This lid closes a service opening in the top of a floating drone's hollow ring. Datum: ring centre, x outward, hull seam at z = 0, opening centred at x = 300, mm.

- Seat: flat sill at z = 33.5, in a well 125 x 55.4, corners 8.5, long side along x.
- Opening: 100 x 46, corners 5.
- Seal: soft 2 mm O-ring in a groove 2.7 wide and 1.4 deep, its middle 2.35 outside the opening's edge.
- Screws: four 2.9 tapping screws, heads 5.5 x 2.4, at x = 300 ± 57, y = ± 21.
- Outside: reflective tape runs over it, so it must continue the ring's skin, an ellipse of half axes 75 x 65 about radius 300.
- Inside: a battery's handle reaches z = 52 between x = 322 and 338.
- A hand may lean on it with 150 N. It must stay tight under water.
- Sun and salt water; 6,000 a year.

Tightness depends on how evenly the rim presses the O-ring. So the lid is a hollow box, not a plate: walls about 2 mm thick stand right over the groove and stiffen the long sides. The four screws sit at the ends of those walls. They pass through 2.5 mm thick ears in 3.4 mm holes, and their heads stay below the skin, where the tape covers them.

The top follows the ring's ellipse and is 1.6 mm thick. That leaves about 2 mm over the battery's handle. The outline is 124 x 54.4 mm, with 0.5 mm of play all round in the well.

ASA stands the sun. Injection moulding gives the curved top, the walls and the flat sealing rim in one piece, with 0.6 degrees of draft on the walls and 0.8 mm rounds where they meet the ears.

The part in FreeCAD (millimetres):

```python
"""Hatch lid. Flush with the ring's skin; four screws draw its rim down on the sill."""

import math

import FreeCAD as App
import Part
from FreeCAD import Vector

RING_R, RING_W, RING_H = 300, 75, 65  # centre line; half width and half height of the section
CORNER_R = 0.8
HATCH = (100, 46, 5)
LID = (124, 54.4, 8)
HATCH_Z = 33.5
LID_T = 1.6
LID_EAR = 2.5
CORD = 2
GROOVE_AT = 2.35
LID_HOLES = [(RING_R + x, y) for x in (-57, 57) for y in (-21, 21)]  # in the corners, at the ends of the lid's long walls
CLEAR_3 = 3.4


def ring_length(inset, arc=40):
    """The full section of the ring, about the middle of the opening."""
    ellipse = Part.Ellipse(
        Vector(RING_R + RING_W - inset, 0, 0),
        Vector(RING_R, 0, -(RING_H - inset)),
        Vector(RING_R, 0, 0),
    )
    section = Part.Face(Part.Wire([ellipse.toShape()]))
    section.rotate(Vector(0, 0, 0), Vector(0, 0, 1), -arc / 2)
    return section.revolve(Vector(0, 0, 0), Vector(0, 0, 1), arc)


def rounded_rectangle(size, grow, z):
    """A rounded outline about the middle of the opening, grown by so much a side."""
    radius = size[2] + grow
    x = size[0] / 2 + grow - radius
    y = size[1] / 2 + grow - radius
    centres = [(x, y), (-x, y), (-x, -y), (x, -y)]
    arcs = [
        Part.makeCircle(radius, Vector(RING_R + cx, cy, z), Vector(0, 0, 1), 90 * i, 90 * (i + 1))
        for i, (cx, cy) in enumerate(centres)
    ]
    edges = []
    for i, arc in enumerate(arcs):
        following = arcs[(i + 1) % 4]
        edges += [arc, Part.makeLine(arc.Vertexes[-1].Point, following.Vertexes[0].Point)]
    return Part.Wire(edges)


def hatch_block(size, grow, z0, z1, taper=0):
    """A rounded block about the middle of the opening, grown by so much a side at z0."""
    bottom = rounded_rectangle(size, grow, z0)
    if not taper:
        return Part.Face(bottom).extrude(Vector(0, 0, z1 - z0))
    top = rounded_rectangle(size, grow - (z1 - z0) * math.tan(math.radians(taper)), z1)
    return Part.makeLoft([bottom, top], True, True)


wall_grow = GROOVE_AT + CORD / 2
lid = hatch_block(HATCH, wall_grow, HATCH_Z, 70, 0.6)
lid = lid.fuse(hatch_block(LID, 0, HATCH_Z, HATCH_Z + LID_EAR)).removeSplitter()

# The foot of the wall, where it stands on the rim
foot = [
    e for e in lid.Edges
    if abs(e.CenterOfMass.z - HATCH_Z - LID_EAR) < 1e-3
    and abs(e.CenterOfMass.x - RING_R) < HATCH[0] / 2 + wall_grow
    and abs(e.CenterOfMass.y) < HATCH[1] / 2 + wall_grow
]
lid = lid.makeFillet(CORNER_R, foot)
lid = lid.common(ring_length(0))

hollow = hatch_block(HATCH, GROOVE_AT - CORD / 2, HATCH_Z, 70, 0.6)
hollow = hollow.common(ring_length(LID_T))
# The edges around the roof of the hollow
roof = [e for e in hollow.Edges if e.BoundBox.ZMin > HATCH_Z + 1]
hollow = hollow.makeFillet(1.5 * CORNER_R, roof)
lid = lid.cut(hollow)

for x, y in LID_HOLES:
    lid = lid.cut(Part.makeCylinder(CLEAR_3 / 2, 2 * LID_EAR, Vector(x, y, HATCH_Z - LID_EAR / 2)))

result = lid
Part.show(result)
```
